We need the last intermediate gear in the wheel drive of a robot vacuum cleaner. It turns freely on a fixed 2 mm steel pin at about 280 rpm. Heights run along that pin from one plane.

It is driven by a 12-tooth pinion of module 0.7, profile shift +0.3, 16.1 mm away, with teeth from 8.5 to 13 mm. The wheel below that pinion is 15.7 mm across and fills 6 to 8.5 mm. Our gear drives a 38-tooth gear of module 0.8, shift −0.3, 20 mm away, with teeth from 2.8 to 8.8 mm. The bosses at the pin's ends leave 2.45 to 13.15 mm.

A stalled wheel puts 0.9 N·m on the 38-tooth gear. Pressure angle is 20°. The case is closed and greased. Yearly need: 100,000.

The centre distances settle the teeth: 34 of module 0.7 to be driven, and 12 of module 0.8 to drive. Twelve teeth would be undercut, so the small gear has a profile shift of +0.3 and the large one −0.3.

Acetal runs on a steel pin with little wear, and both gears come out of one mould in line with each other. The bore is 2.15 mm.

The stall sets the face widths. The tooth force is 0.9 N·m / 15.2 mm = 59 N. Over 6 mm of contact, with a form factor of about 0.3, that is 59 / (6 × 0.8 × 0.3) = 41 MPa, which acetal stands for a short stall.

The pinion is 6.9 mm long and overlaps its mate at both ends. The wheel is 3.5 mm thick. A ring-shaped recess 1.2 mm deep thins its web to 2.3 mm, which limits sink. The whole gear is 10.4 mm high and has 0.3 mm of end play.

The part in CadQuery (millimetres):

```python
"""Third gear, drawn upside down: z = 0 is the wheel's free face, at height 13 mm on the pin, and z runs down to the pinion's end at 2.6 mm."""

from math import acos, cos, degrees, pi, radians, sin, tan
import cadquery as cq


def polar(r, angle):
    return r * cos(radians(angle)), r * sin(radians(angle))


PRESSURE_ANGLE, ADDENDUM, SHIFT, BACKLASH = 20, 0.95, 0.3, 0.1
PIN_BORE = 2.15
PINION_TEETH = 12
PINION_MODULE = 0.5
WHEEL_STAGES = [(PINION_MODULE, PINION_TEETH, 30), (0.5, 12, 30), (0.7, 12, 34), (0.8, 12, 38)]  # module, pinion, wheel
WHEEL_GEAR_SPANS = [(2.8, 9), (6, 13), (2.6, 13)]  # first, second and third gear along their pins


def teeth(module, count, shift, z=0):
    """Involute spur teeth, one of them on the x axis."""
    slope, pitch = radians(PRESSURE_ANGLE), module * count / 2
    base, tip, root = pitch * cos(slope), pitch + module * (ADDENDUM + shift), pitch - module * (1.25 - shift)

    def half(r):
        roll = acos(min(1, base / r))
        return degrees((pi / 2 + 2 * shift * tan(slope) - BACKLASH / module / 2) / count + tan(slope) - slope - tan(roll) + roll)

    flank, step = (root, (max(root, base) + tip) / 2, tip), 360 / count
    outline = cq.Workplane("XY", origin=(0, 0, z)).moveTo(*polar(root, -half(root)))
    for a in (k * step for k in range(count)):
        rise, fall = [polar(r, a - half(r)) for r in flank], [polar(r, a + half(r)) for r in flank[::-1]]
        outline = (
            outline.threePointArc(*rise[1:])
            .lineTo(*fall[0])
            .threePointArc(*fall[1:])
            .lineTo(*polar(root, a + step - half(root)))
        )
    return outline.close()


def pinion_of(stage, z):
    return teeth(stage[0], stage[1], SHIFT, z)


def wheel_of(stage):
    return teeth(stage[0], stage[2], -SHIFT)


def cluster(driven, driving, width, height, dished):
    """A wheel that stands on z = 0, with the next stage's pinion on it; dished: radii of a recess in its upper face."""
    r0, r1 = dished
    recess = (
        cq.Workplane("XZ")
        .polyline([(r0, width), (r0 + 0.1, width - 1.2), (r1 - 0.1, width - 1.2), (r1, width)])
        .close()
        .revolve(360, (0, 0), (0, 1))
    )
    return (
        wheel_of(driven).extrude(width)
        .union(pinion_of(driving, width).extrude(height - width))
        .cut(recess)
        .cut(cq.Workplane("XY").circle(PIN_BORE / 2).extrude(height))
        .edges(cq.selectors.NearestToPointSelector((0, 0, 0)))
        .chamfer(0.25)
    )


def span(k):
    return WHEEL_GEAR_SPANS[k][1] - WHEEL_GEAR_SPANS[k][0]


result = cluster(*WHEEL_STAGES[2:4], 3.5, span(2), (6.2, 8.8))
```
